- The fixed journal in the pivots of a wheelchair's standing lift. A rail, link or actuator eye swings on it.
- Fork: two coated 5 mm aluminium cheeks, 25 mm apart inside, with 8.2 mm holes.
- An M8 screw and nut draw the cheeks against the part's ends at 15 N·m, so that it can't turn.
- Moving member: bore 12 mm, in oiled bronze bushes or an actuator's eye. It is 24 mm wide at most and must stay free when the screw is tight.
- Load: up to 5 kN across the axis, at the actuator's peak. Slow swings of up to about 70°.
- The part goes into the finished fork by hand.
- Splashes.
- 7,200 a year.

Length is the size that matters. At 24.7 mm the sleeve slips into a 25 mm fork whose coating varies, and the screw then draws the cheeks in by 0.3 mm. The moving member keeps 0.7 mm of side play, because the clamp force passes through the sleeve and not through the bushes.

The outside is 11.95 mm, for a running fit in 12 mm, and the bore is 8.2 mm for the M8 screw. Under 5 kN spread over the span, bending is 5,000 × 25 / 8 = 15.6 N·m, or 120 MPa. The screw's 9.4 kN adds 158 MPa of compression on 59 mm². Together that is 278 MPa at most, and cold-drawn bar of this steel yields at about 400.

Free-cutting bar suits a plain ring needed in thousands: turned, drilled and parted off in one chucking, with a 0.3 mm lead-in on one end. Zinc keeps off rust.

The part in OpenSCAD (millimetres):

```openscad
// Fork sleeve.

$fn = 96;

TUBE = 25;
// each pivot turns on a steel sleeve that an M8 screw clamps
PIN = 12;
PIN_PLAY = 0.05;
PIVOT_HOLE = 8.2;
FORK_PLAY = 0.3;  // lets a sleeve into its coated fork; the screw draws the cheeks in
LEAD_IN = 0.3;

outside = PIN - PIN_PLAY;
bore = PIVOT_HOLE;
length = TUBE - FORK_PLAY;

rotate_extrude()
    polygon([
        [bore / 2, 0],
        [outside / 2, 0],
        [outside / 2, length - LEAD_IN],
        [outside / 2 - LEAD_IN, length],
        [bore / 2 + LEAD_IN, length],
        [bore / 2, length - LEAD_IN]
    ]);
```
